The last link of a robot arm carries 5 kg tools on a face to ISO 9409-1-50-4-M6: four M6 threads on 50 mm at 45°, a 6 mm pin hole at 180°, a 31.5 mm recess and a 63 mm spigot. That face lies 34.8 mm from the wrist's output face (z = 0), which has a 52.96 mm spigot 6.5 mm long, eight M3 screws on 61 mm at ±36° to ±144°, reaching in 5 mm, and a radial M3 alignment screw at 0°, z = 4 mm; the torque is 28 Nm at peak. Inside go a round circuit board, 50 mm across on 3 mm spacers, with two M3 screws 20 mm each side of the axis at ±90°, and at 180° an M8 panel connector with an M8x1 mounting thread 6 mm long and a 10.5 mm cap, reachable from outside; 3,000 a year.

The tool must run true with the wrist, so both centring faces are turned on one piece of 6061-T6, 75 mm across.

A 53 mm bore takes the wrist's spigot and runs on to a depth of 23 mm as the board's room. Between its floor and the tool's recess, 6 mm deep, a web of 5.8 mm remains. The M6 threads are 8 mm deep, and their drilled ends stop 1.2 mm short of the board's room, so nothing leaks in there. The tool's spigot is 62.98 mm across and 6.5 mm high.

The wall round the room is 11 mm thick, enough for the eight M3 threads and the alignment screw. At 180° a flat 13 mm high is milled 35 mm from the axis, so the connector's collar and cap seat squarely. Its hole lies 15.5 mm from the wrist's face and is tapped M8x1 through the 8.5 mm of wall left there, since the connector is held by its own thread; the model shows the thread as a plain 8 mm bore. Two M3 threads in the floor hold the board. The piece is anodised.

The model, in CadQuery:

```python
"""Tool flange. The wrist's output face is z = 0 and the piece lies below it: depths from that face are negative here, and the tool's face is at z = -34.8."""

import math
import cadquery as cq

TOOL_FACE = 82.3
PITCH = {3: 0.5, 6: 1}  # ISO 261, coarse
DRILL_POINT = 140
LEAD_IN = 0.4
ALIGN_AT = 4
ALIGN_SEAT = 0.5
ALIGN_SPOT = 6.5

# The small joint module
SMALL_D, SMALL_OUT = 75, 47.5
SCREW, COUPLING_D, COUPLING_SCREWS, COUPLING_STEP, PILOT = 3, 61, 8, 36, 53

TOOL_L = TOOL_FACE - SMALL_OUT
TOOL_SPIGOT, TOOL_SPIGOT_L, TOOL_RECESS, TOOL_RECESS_L, TOOL_BOLTS_D, TOOL_THREAD_L, TOOL_PIN = 63, 6.5, 31.5, 6, 50, 8, 6  # ISO 9409-1-50-4-M6
TOOL_FLAT = 35
TOOL_FLAT_H = 13
CONNECTOR_AT = 15.5
CONNECTOR_D = 8
TOOL_ROOM = 23
TOOL_SCREWS_R = 20
TOOL_BOARD_THREAD_L = 6.5
TOOL_BOARD_SCREWS = [(0, TOOL_SCREWS_R), (0, -TOOL_SCREWS_R)]


def polar(r, angle):
    return r * math.cos(math.radians(angle)), r * math.sin(math.radians(angle))


def turned(points):
    """The solid turned about z from a closed profile of (radius, z)."""
    return cq.Workplane("XZ").polyline(points).close().revolve(360, (0, 0), (0, 1))


def thread_depth(d):
    return 2 * d + 1.5


def drill_tip(d):
    return d / 2 / math.tan(math.radians(DRILL_POINT / 2))


def blind_hole(d, depth, core, run_out):
    """A hole from z = 0 down, with the drilled core below it."""
    end = depth + run_out
    return turned([
        (0, 1), (d / 2, 1), (d / 2, -depth), (core / 2, -depth),
        (core / 2, -end), (0, -end - drill_tip(core)),
    ]).val()


def tapped_hole(d, depth=None):
    """A blind thread from z = 0 down, with its drilled run-out."""
    return blind_hole(d, depth or thread_depth(d), d - PITCH[d], 1.7 * PITCH[d])


def reamed_hole(d, depth):
    return blind_hole(d, depth, d - 0.2, 0.6)


# Turned body
r, pilot_r, recess_r = SMALL_D / 2, PILOT / 2, TOOL_RECESS / 2
shoulder, spigot_r = TOOL_SPIGOT_L - TOOL_L, (TOOL_SPIGOT - 0.02) / 2
body = turned([
    (0, TOOL_RECESS_L - TOOL_L),
    (recess_r, TOOL_RECESS_L - TOOL_L),
    (recess_r, 0.5 - TOOL_L),
    (recess_r + 0.5, -TOOL_L),
    (spigot_r - 0.5, -TOOL_L),
    (spigot_r, 0.5 - TOOL_L),
    (spigot_r, shoulder),
    (r - 1, shoulder),
    (r, shoulder + 1),
    (r, -0.5),
    (r - 0.5, 0),
    (pilot_r + LEAD_IN, 0),
    (pilot_r, -LEAD_IN),
    (pilot_r, -TOOL_ROOM),
    (0, -TOOL_ROOM),
])

# The tool's bolts and pin
tool_face = cq.Plane(origin=(0, 0, -TOOL_L), xDir=(1, 0, 0), normal=(0, 0, -1))
bolt = tapped_hole(6, TOOL_THREAD_L)
pin = reamed_hole(TOOL_PIN, TOOL_PIN)
body = body.cut(
    cq.Workplane(tool_face)
    .polarArray(TOOL_BOLTS_D / 2, 45, 360, 4)
    .eachpoint(lambda loc: bolt.moved(loc), True)
)
body = body.cut(
    cq.Workplane(tool_face)
    .pushPoints([(-TOOL_BOLTS_D / 2, 0)])
    .eachpoint(lambda loc: pin.moved(loc), True)
)

# The coupling screws in the wrist's face
coupling_angles = [side * COUPLING_STEP * k for side in (1, -1) for k in range(1, COUPLING_SCREWS // 2 + 1)]
coupling_screw = tapped_hole(SCREW)
body = body.cut(
    cq.Workplane("XY")
    .pushPoints([polar(COUPLING_D / 2, angle) for angle in coupling_angles])
    .eachpoint(lambda loc: coupling_screw.moved(loc), True)
)

# The alignment screw in the wall
seat = r - ALIGN_SEAT
body = body.cut(
    cq.Workplane("YZ", origin=(pilot_r - 1, 0, -ALIGN_AT))
    .circle(3 / 2)
    .extrude(r + 1 - pilot_r + ALIGN_SEAT)
)
body = body.cut(
    cq.Workplane("YZ", origin=(seat, 0, -ALIGN_AT))
    .circle(ALIGN_SPOT / 2)
    .extrude(2 * ALIGN_SEAT)
)

# The board's screws
board_screw = tapped_hole(3, TOOL_BOARD_THREAD_L)
body = body.cut(
    cq.Workplane("XY", origin=(0, 0, -TOOL_ROOM))
    .pushPoints(TOOL_BOARD_SCREWS)
    .eachpoint(lambda loc: board_screw.moved(loc), True)
)

# The connector's flat and hole
body = body.cut(
    cq.Workplane("XY", origin=(-TOOL_FLAT - 10, 0, -CONNECTOR_AT))
    .box(10, SMALL_D, TOOL_FLAT_H, centered=(False, True, True))
)
body = body.cut(
    cq.Workplane("YZ", origin=(-TOOL_FLAT, 0, -CONNECTOR_AT))
    .circle(CONNECTOR_D / 2)
    .extrude(12, both=True)
)

result = body
```
